A lockable cabinet handle needs a thumb-operated shield over its keyway, which slides 29 mm up the lever and stays open while the key is used, outdoors in sun from -25 to +70 °C. From the keyway's axis and the lever's face, the lever is 33 mm wide with a face crowned to R100, and has a 1.6 mm high groove in each side, centred 3.8 behind the face, from 11 below the axis to 49.5 above, with the groove floors 31 apart. The key opening is 17.8 mm, a rubber lip round it stands 1 mm proud and must be pressed down 0.6, a sprung 2.5 mm ball stands 0.7 proud at 18.2 above the axis, a 2 mm hole for a tamper seal lies 13.5 left and 1 below, and the housing's rim lies 4.6 behind the face, round an opening 35.1 wide with edges rounded 0.6, toward which the shield's lower end moves 0.9 when the lever is pushed in to latch; 20,000 are needed yearly.

Sun, frost and a snap fit point to a moulded plastic. ASA keeps its colour outdoors without paint, and the wall is 1.9 mm over the face and 1.4 mm at the sides.

The shield is 31.5 mm long, so the 60.5 mm grooves leave it exactly 29 mm. Its lower edge then stands 18 mm above the axis, 9 mm clear of the key opening. Four lugs, each 6 mm long, hook about 0.7 mm into the grooves; being short and at the ends, they let the sides spread for snapping on. Outside, the sides' back edges are chamfered 1 mm, to 34.5 mm across, so they dip into the housing's opening with 0.3 mm to spare on each side.

Inside, a flat 0.4 mm above the lever's face presses the lip down by 0.6. At the lower edge it opens in a ramp whose mouth is 0.6 mm higher than the free lip, so the shield rides over it on closing. A small conical dimple holds the ball when shut; when open, the ball rises under the ramp.

A ridge, a shallow hollow and an arrow guide the thumb. Two slides in the mould form the ends.

The part in FreeCAD (millimetres):

```python
"""Cover, shut. X runs across, Y up the lever and Z out of its face; the keyway's axis is at X 0, Y 35, and the lever's face at Z 30.5."""

import math
import FreeCAD as App
import Part
from FreeCAD import Vector

LOCK_Y = 35  # the cylinder's axis
LEVER_W = 33
LEVER_Z = 30.5
CROWN = 100
GROOVE_X = 15.5
KEY_HOLE_D = 17.8
PLUNGER_Y = 53.2
PLUNGER_Z = LEVER_Z - 0.05
BALL_D, BALL_OUT, BALL_SET = 2.5, 0.8, 0.05
LIP_Z = 31.5
COVER_Y = 24
COVER_L = 31.5
COVER_W = 36.5
COVER_BACK = 26.4
COVER_WALL = 1.9
COVER_PLAY = 0.35
COVER_Z, LEG_CHAMFER = LEVER_Z + COVER_PLAY + COVER_WALL, 1
RIDGE_Z, RIDGE_W, RIDGE_L, RIDGE_LAND = 34.5, 32, 2.7, 1
THUMB_D, THUMB_DEPTH, ARROW = 13.5, 0.8, [(-4, -4), (4, -4), (0, 5.5)]
SEAL_HOLE, SEAL_HOLE_D = (-13.5, 34), 2
CLIP_L, CLIP_W, CLIP_H, CLIP_X = 6, 1.1, 1, GROOVE_X + 0.3  # the four lugs that run in the grooves
FLAT_Z, FLAT_W, RAMP_L, RAMP_Z = LIP_Z - 0.6, KEY_HOLE_D + 1, 3, LIP_Z + 0.6  # the flat that bends the seal's lip, and its lead-in


def crowned(top, width, back):
    """A section with the lever's crown."""
    radius = CROWN + top - LEVER_Z
    edge = top - radius + math.sqrt(radius**2 - width**2 / 4)
    right = Vector(width / 2, COVER_Y, edge)
    left = Vector(-width / 2, COVER_Y, edge)
    crown = Part.Arc(right, Vector(0, COVER_Y, top), left).toShape()
    legs = Part.makePolygon([left, Vector(-width / 2, COVER_Y, back), Vector(width / 2, COVER_Y, back), right])
    return Part.Face(Part.Wire([crown, legs]))


def edges_along(shape, axis):
    """The edges that run along an axis, lowest first."""
    edges = [e for e in shape.Edges if abs(e.tangentAt(e.FirstParameter).dot(axis)) > 0.999]
    return sorted(edges, key=lambda e: e.CenterOfMass.z)


X, Y, Z = Vector(1, 0, 0), Vector(0, 1, 0), Vector(0, 0, 1)

middle = COVER_Y + COVER_L / 2
cover = crowned(COVER_Z, COVER_W, COVER_BACK).extrude(Y * COVER_L)
cover = cover.makeFillet(2.2, edges_along(cover, Y)[-2:])
cover = cover.makeChamfer(LEG_CHAMFER, edges_along(cover, Y)[:2])
rim = [
    e for e in cover.Edges
    if e.CenterOfMass.y > COVER_Y + COVER_L - 0.001 and e.CenterOfMass.z > COVER_BACK + 1
]
cover = cover.makeFillet(0.5, rim)

# thumb ridge
sections = []
for y, top in ((COVER_Y, RIDGE_Z), (COVER_Y + RIDGE_LAND, RIDGE_Z), (COVER_Y + RIDGE_L, COVER_Z - 0.3)):
    left = Vector(-RIDGE_W / 2, y, COVER_Z - 1.4)
    right = Vector(RIDGE_W / 2, y, COVER_Z - 1.4)
    arc = Part.Arc(left, Vector(0, y, top), right).toShape()
    sections.append(Part.Wire([arc, Part.makeLine(right, left)]))
cover = cover.fuse(Part.makeLoft(sections, True, True))

# thumb hollow, in which the arrow stands
radius = THUMB_D**2 / (8 * THUMB_DEPTH)
outline = Part.makePolygon([Vector(x, middle + y, COVER_Z - 0.1) for x, y in ARROW + ARROW[:1]])
arrow = Part.Face(outline).extrude(Z * -1)
arrow = arrow.makeFillet(0.4, edges_along(arrow, Z))
hollow = Part.makeSphere(radius, Vector(0, middle, COVER_Z - THUMB_DEPTH + radius), Y * -1).cut(arrow)
cover = cover.cut(hollow)

inside = crowned(LEVER_Z + COVER_PLAY, LEVER_W + 2 * COVER_PLAY, COVER_BACK - 1).extrude(Y * COVER_L)
inside = inside.makeFillet(1.2, edges_along(inside, Y)[-2:])
cover = cover.cut(inside)

# flat for the seal, with a ramp over seal and ball
end = LOCK_Y + FLAT_W / 2
profile = [
    (COVER_Y, COVER_BACK),
    (end, COVER_BACK),
    (end, FLAT_Z),
    (COVER_Y + RAMP_L, FLAT_Z),
    (COVER_Y, RAMP_Z),
    (COVER_Y, COVER_BACK),
]
flat = Part.Face(Part.makePolygon([Vector(-FLAT_W / 2, y, z) for y, z in profile])).extrude(X * FLAT_W)
cover = cover.cut(flat)
seal_hole = Part.makeCylinder(SEAL_HOLE_D / 2, RIDGE_Z - COVER_BACK, Vector(*SEAL_HOLE, COVER_BACK))
cover = cover.cut(seal_hole)

# lugs and the detent's dimple
lugs = [
    Part.makeBox(CLIP_W, CLIP_L, CLIP_H, Vector(x, y, COVER_BACK))
    for x in (-CLIP_X - CLIP_W, CLIP_X)
    for y in (COVER_Y, COVER_Y + COVER_L - CLIP_L)
]
cover = cover.multiFuse(lugs)
dimple_z = PLUNGER_Z + BALL_OUT - BALL_SET - BALL_D / 2 + BALL_D / math.sqrt(3)
dimple = Part.makeCone(math.sqrt(3), 0, 1, Vector(0, PLUNGER_Y, dimple_z - 1))
cover = cover.cut(dimple)

result = cover.removeSplitter()
Part.show(result)
```
